Task: hold the outer ring of a 62 mm ball bearing against its shoulder, with no slack at any bearing width.

Take the floor round the bearing's bore as datum. The bearing stands 0.1 to 0.25 mm proud of it, depending on the ring. Its outer ring can be touched from 27 mm radius outward; the inner ring and seal must run free. A holding brake is screwed down on the same floor, over your part. It is 104 mm across, sits in a bore of 104.04 mm, and has a recess in its back 78 mm across and 1 mm deep. Four M5 screws at 45° and one 5 mm dowel at 270° pass through, all on an 88 mm circle.

The clamping force should lie between 0.8 and 2.7 kN. The inside of the motor is dry and warm. We build 12,000 a year.

A rigid plate can't follow a 0.15 mm spread in ring width, so this one is a spring. It is a flat ring of 0.8 mm hard spring steel, stamped in one stroke.

The brake clamps its rim on the floor. The bearing pushes its middle up into the brake's recess, which is 1 mm deep for at most 0.25 mm of travel. The free width from the recess edge to the bearing's flat face, inside its 1 mm corner, is 39 - 30 = 9 mm. I estimate 0.9 to 2.4 kN over the spread, to be tested.

Treated as a cantilever, the steel sees 3 × 206,000 × 0.8 × 0.25 / (2 × 9²) = 760 MPa. Soft sheet would yield, hence hard strip.

The 54 mm hole leaves the plate on the outer ring only. The outside is 103.8 mm, to drop into the brake's bore. Screw holes are 5.5 mm and the dowel hole 5.3 mm.

CAD program (build123d, mm):

```python
"""Bearing retainer. Spring plate, drawn free. The brake clamps its rim; the bearing bends its middle into the brake's recess, and is held against its shoulder with 0.9 to 2.4 kN."""

from math import cos, radians, sin
from build123d import *

BRAKE_PCD = 88
DOWEL_D = 5
DOWEL_ANGLE = 270
RETAINER_D = 103.8
RETAINER_T = 0.8
RETAINER_BORE = 54
M5_CLEAR = 5.5


def polar(r, angle):
    return r * cos(radians(angle)), r * sin(radians(angle))


def circle_of(pcd, count, angle):
    return [polar(pcd / 2, angle + k * 360 / count) for k in range(count)]


BRAKE_HOLES = circle_of(BRAKE_PCD, 4, 45)
DOWEL_HOLE = polar(BRAKE_PCD / 2, DOWEL_ANGLE)

with BuildPart() as plate:
    with BuildSketch():
        Circle(RETAINER_D / 2)
        Circle(RETAINER_BORE / 2, mode=Mode.SUBTRACT)
        with Locations(*BRAKE_HOLES):
            Circle(M5_CLEAR / 2, mode=Mode.SUBTRACT)
        with Locations(DOWEL_HOLE):
            Circle(DOWEL_D / 2 + 0.15, mode=Mode.SUBTRACT)
    extrude(amount=RETAINER_T)

result = plate.part
```
